Design the tank of a spraying drone: 10 litres of crop chemicals, level visible, emptying fully. Datum: craft centre, y rearward, heights from the ground.

Four posts end at height 353, at (±128, ±70). They take 13.3 mm stubs whose 46 mm flanges press up against the tank's roof from inside. Two batteries, together 153 x 220 x 56 and 3.8 kg, lie on a 163 wide tray on top, fixed to bosses with 11.8 mm shanks at (±45, -115) and (±45, 45). Battery tops must stay below 385.

Gear hoops of 18 mm tube stand at y = ±118.6; their legs' inner faces are 159.8 from the centre at height 353, and farther out below. A pump bracket fills the space under 173 from y = -84 to y = 10; behind it there is room for the outlet. The body covers everything forward of y = 175, and the filler, with an 82 mm flange and 63.8 mm spigot, must be reachable. The outlet has a 19.8 mm spigot. Landings reach 3 g. 200 a year.

I rotation-mould it in natural HDPE: the level shows through, it resists most crop chemicals, and the mould suits 200 a year. The wall is 2.5 mm, with edges rounded to 6 mm so that it forms evenly.

The hoops shape the plan. Between them the tank is 320 mm wide and 200 mm long; where it passes between the legs it narrows to 220 mm. A spout 100 mm wide runs back to y = 298 and carries the filler at y = 250, clear of the body.

The roof has a recess 170 mm wide and 39 mm deep, open to the front, so the batteries lie low. Its sides have 3° of draft.

The sides slope down to a keel at height 183, and the spout's floor falls the same way, so liquid runs to the keel, which has the outlet hole at y = 45. The keel itself is flat, so a last film stays unless the craft is tilted. The estimated volume is 10.7 litres to the brim.

Holes are cut afterwards: 13.5 mm for the stubs, 12 mm for the tray bosses, 64 mm for the filler and 20 mm for the outlet. There are no baffles; slosh must be tested.

The part in FreeCAD (millimetres):

```python
"""Tank."""

import math

import FreeCAD as App
import Part
from FreeCAD import Vector

TANK_TOP, TANK_BOTTOM, TANK_WALL, TANK_ROUND = 353, 183, 2.5, 6
TANK_W, TANK_WING_L, TANK_NOSE_W, TANK_FRONT, TANK_SHOULDER, TANK_REAR = 320, 200, 220, -148, 120, 298
TANK_SIDE_Z, TANK_CHIN, TANK_TAIL, TANK_KEEL_W, SUMP_W, SUMP_FRONT = 253, (-118, 248), (75, 310), 100, 74, -142
RECESS_W, RECESS_Z, RECESS_REAR, RECESS_DRAFT = 170, 314, 85, 3
HANGERS = [(x, y) for x in (-128, 128) for y in (-70, 70)]
TRAY_SCREWS = [(x, y) for x in (-45, 45) for y in (-115, 45)]
TANK_BOSS_HOLE = 12
HANGER_BORE = 13.5
FILLER_Y = 250
FILLER_HOLE = 64
OUTLET_Y = 45
OUTLET_HOLE = 20


def prism_y(points, half):
    """A profile of (x, z) points, extruded half each way along y."""
    corners = [Vector(x, -half, z) for x, z in points]
    return Part.Face(Part.makePolygon(corners + corners[:1])).extrude(Vector(0, 2 * half, 0))


def prism_x(points, half):
    """A profile of (y, z) points, extruded half each way along x."""
    corners = [Vector(-half, y, z) for y, z in points]
    return Part.Face(Part.makePolygon(corners + corners[:1])).extrude(Vector(2 * half, 0, 0))


def tank_form():
    """The tank's outside before its edges are rounded."""
    # the bottom falls toward the keel
    tank = prism_y([(-TANK_KEEL_W / 2, TANK_BOTTOM), (TANK_KEEL_W / 2, TANK_BOTTOM), (TANK_W / 2, TANK_SIDE_Z),
                    (TANK_W / 2, TANK_TOP), (-TANK_W / 2, TANK_TOP), (-TANK_W / 2, TANK_SIDE_Z)], TANK_REAR)

    # wings between the hoops, nose, and the spout that takes the filler out from under the body
    wings = Part.makeBox(TANK_W, TANK_WING_L, TANK_TOP, Vector(-TANK_W / 2, -TANK_WING_L / 2, 0))
    nose = Part.makeBox(TANK_NOSE_W, 2 * TANK_REAR, TANK_TOP, Vector(-TANK_NOSE_W / 2, TANK_SHOULDER - 2 * TANK_REAR, 0))
    spout = Part.makeBox(TANK_KEEL_W, 2 * TANK_REAR, TANK_TOP, Vector(-TANK_KEEL_W / 2, -TANK_REAR, 0))
    tank = tank.common(wings.multiFuse([nose, spout]).removeSplitter())

    # chin and tail
    tank = tank.common(prism_x([(TANK_FRONT, TANK_TOP), (TANK_FRONT, TANK_CHIN[1]), (TANK_CHIN[0], TANK_BOTTOM), (TANK_TAIL[0], TANK_BOTTOM),
                                (TANK_REAR, TANK_TAIL[1]), (TANK_REAR, TANK_TOP)], TANK_W))

    sump = Part.makeBox(SUMP_W, -SUMP_FRONT, TANK_SIDE_Z - TANK_BOTTOM, Vector(-SUMP_W / 2, SUMP_FRONT, TANK_BOTTOM))
    tank = tank.fuse(sump).removeSplitter()

    # the recess widens upward by its draft on every side
    top = TANK_TOP + 1
    grow = (top - RECESS_Z) * math.tan(math.radians(RECESS_DRAFT))
    front = RECESS_REAR - TANK_REAR
    across = prism_y([(-RECESS_W / 2, RECESS_Z), (RECESS_W / 2, RECESS_Z),
                      (RECESS_W / 2 + grow, top), (-RECESS_W / 2 - grow, top)], TANK_REAR)
    along = prism_x([(front, RECESS_Z), (RECESS_REAR, RECESS_Z), (RECESS_REAR + grow, top), (front - grow, top)], TANK_W)
    return tank.cut(across.common(along)).removeSplitter().Solids[0]


def tank_outside():
    tank = tank_form()
    return tank.makeFillet(TANK_ROUND, tank.Edges).Solids[0]


TANK_BOSSES = [(x, y, RECESS_Z) for x, y in TRAY_SCREWS]
TANK_HOLES = [*[(*p, TANK_BOSS_HOLE) for p in TANK_BOSSES], *[(x, y, TANK_TOP, HANGER_BORE) for x, y in HANGERS],
              (0, FILLER_Y, TANK_TOP, FILLER_HOLE), (0, OUTLET_Y, TANK_BOTTOM, OUTLET_HOLE)]

outside = tank_outside()
room = outside.makeOffsetShape(-TANK_WALL, 1e-4, inter=True)
tank = outside.cut(room)
for x, y, z, d in TANK_HOLES:
    tank = tank.cut(Part.makeCylinder(d / 2, 4 * TANK_WALL, Vector(x, y, z - 2 * TANK_WALL)))

result = tank
Part.show(result)
```
